Operators look at a touch screen set high in the front of an inspection cabinet, and the steel frame round it needs a smooth dark face. From the screen's centre, its visible area is 531 mm wide and 299 high and its glass stands 3 mm ahead of the frame's face; the side walls are 550 mm away on either hand, a header begins 173 mm above, and the frame ends 176 mm below. The hall is between 15 and 35 °C, no fasteners may show, and 40 are needed a year.

A smooth face without screws points to one plate taped to the frame. It is cast acrylic, laser-cut, which leaves a clean edge that needs no paint.

At 4 mm thick, on foam tape of 0.5 mm, it stands 4 + 0.5 - 3 = 1.5 mm ahead of the screen's glass. A hand or cloth that slides across meets the plate and not the edge of the glass, yet a finger still reaches the screen's border.

The plate is 1,098 mm wide between walls 1,100 apart. Acrylic grows more than steel: 549 x 0.00007 x 20 = 0.8 mm at each end over the hall's range, so 1 mm a side is enough. It stops 0.5 mm below the header and reaches 177 mm below the screen's centre, which hides the frame's lower edge by 1 mm.

The opening is 533 x 301 mm, 1 mm larger than the screen on each side, to forgive how the plate is taped on. Its corners are rounded 2 mm, because a sharp inside corner starts cracks in acrylic.

The model, in CadQuery:

```python
"""Fascia."""

import cadquery as cq

BAY = 550  # from the screen's centre to each side wall
HEADER_LOW = 1656
FASCIA_LOW = 1306
FASCIA_T = 4
SCREEN_W, SCREEN_H, SCREEN_Z = 531, 299, 1483


def make_fascia():
    low, high = FASCIA_LOW - SCREEN_Z, HEADER_LOW - SCREEN_Z - 0.5
    window = (
        cq.Workplane("XY")
        .rect(SCREEN_W + 2, SCREEN_H + 2)
        .extrude(FASCIA_T)
        .edges("|Z")
        .fillet(2)
    )
    return (
        cq.Workplane("XY")
        .center(0, (low + high) / 2)
        .rect(2 * BAY - 2, high - low)
        .extrude(FASCIA_T)
        .cut(window)
    )


result = make_fascia()
```
